Turning 7° in 6.2 mm holes in two 1.5 mm side plates, 37.4 mm apart inside, this shaft releases a breaker's latch when a test button, or a release fitted later, pushes it. From the shaft's axis and the plates' middle, a 3 mm latch plate with a 6.16 mm square hole sits at the middle and loads the shaft with a steady 64 N, with a loose sleeve of 6.4 mm bore filling the space to its left; the button's foot is 1.7 mm forward, 27 to 28.5 mm above and 17 to 17.8 mm to the right, and pushes back 3.3 mm with up to 20 N. The release will work in a pocket that starts 28.7 mm to the right, reached over the right plate's edge, which is cut back there to over 5 mm behind the axis, and through a notch 11.5 to 18.5 mm above the axis, whose floor 3.8 mm behind it ends the swing; 50,000 a year are needed, for -5 to +40 °C.

Shaft, button lever and release paddle all move together, so I press them as one piece in BMC. It is a thermoset, which suits a load that never comes off, and the mould parts along the shaft's axis.

The latch's 64 N bends the 6 mm journal most just beside the square: 32 x 18 / 21.2 = 27 MPa.

The latch plate and the sleeve thread on from the left. The 6 mm end passes through the sleeve and the latch plate, the 6.2 mm square has a tapered lead-in and grips the plate, and an 8 mm shoulder stops it at the middle.

The lever is 3.5 mm wide and reaches 29.2 mm, just past the button's foot. A rib behind it deepens its root to about 5.2 mm, so 20 N gives some 31 MPa there; the bare 3.4 mm lever would see about 73 MPa.

The paddle runs out to 32.5 mm, 3.8 mm into the pocket. It is 5 mm wide, passes through the notch, and lands on its floor at 7°.

The part in OpenSCAD (millimetres):

```openscad
// Trip shaft.

$fn = 96;

DRAFT = 0.6;
BUTTON = [35.3, -19.5];
TRIP_PIVOT = [-48, 77.5];
SIDE_T = 1.5;
LEVER_T = 3;
FRAME_X = 18.7;
FOOT_END = 32.5;
SHAFT_D = 8;
SHAFT_END_D = 6;
SHAFT_FLAT = 3.1;
TRIP_LEVER = [15, FRAME_X - 0.2];
LEVER_HALF = 1.7;
PADDLE = [12.5, 17.5];

tip = BUTTON[1] - TRIP_PIVOT[0] + 0.7;
end = FRAME_X + 2 * SIDE_T;

// A moulded block that has these sizes at z0 and tapers toward z1.
module block(x0, x1, y0, y1, z0, z1) {
    size = [x1 - x0, y1 - y0];
    height = abs(z1 - z0);
    taper = 2 * height * tan(DRAFT);
    translate([(x0 + x1) / 2, (y0 + y1) / 2, z0])
        mirror([0, 0, z1 < z0 ? 1 : 0])
            linear_extrude(height, scale = [1 - taper / size[0], 1 - taper / size[1]])
                square(size, center = true);
}

// Turns an outline in x and y to y and z, with its height along x.
module along_x() {
    rotate([90, 0, 90]) children();
}

// An outline in y and z, drawn out along x.
module across(corners, x0, x1) {
    translate([x0, 0, 0])
        along_x() linear_extrude(x1 - x0) polygon(corners);
}

module make_dowel(d, length) {
    c = d / 10;
    hull() {
        cylinder(d = d - 2 * c, h = length);
        translate([0, 0, c]) cylinder(d = d, h = length - 2 * c);
    }
}

module paddle_half() {
    block(TRIP_LEVER[0] + 1, FOOT_END, PADDLE[0], PADDLE[1], 0, LEVER_HALF);
}

union() {
    // lever for the test button
    block(TRIP_LEVER[0], TRIP_LEVER[1], 0, tip, 0, LEVER_HALF);
    intersection() {
        block(TRIP_LEVER[0], TRIP_LEVER[1], 0, tip, 0, -SHAFT_D);
        across([[0, 0], [0, 0.2 - SHAFT_D / 2], [tip, -LEVER_HALF], [tip, 0]], 0, end);
    }

    // paddle for a release
    paddle_half();
    mirror([0, 0, 1]) paddle_half();

    along_x() {
        translate([0, 0, LEVER_T / 2])
            cylinder(d = SHAFT_D, h = TRIP_LEVER[1] - LEVER_T / 2);
        translate([0, 0, -end])
            make_dowel(SHAFT_END_D, 2 * end);

        // square, with a lead-in
        intersection() {
            linear_extrude(LEVER_T, center = true)
                offset(r = 0.62)
                    square(2 * (SHAFT_FLAT - 0.62), center = true);
            cylinder(r1 = SHAFT_END_D / 2, r2 = SHAFT_D, h = LEVER_T, center = true);
        }
    }
}
```
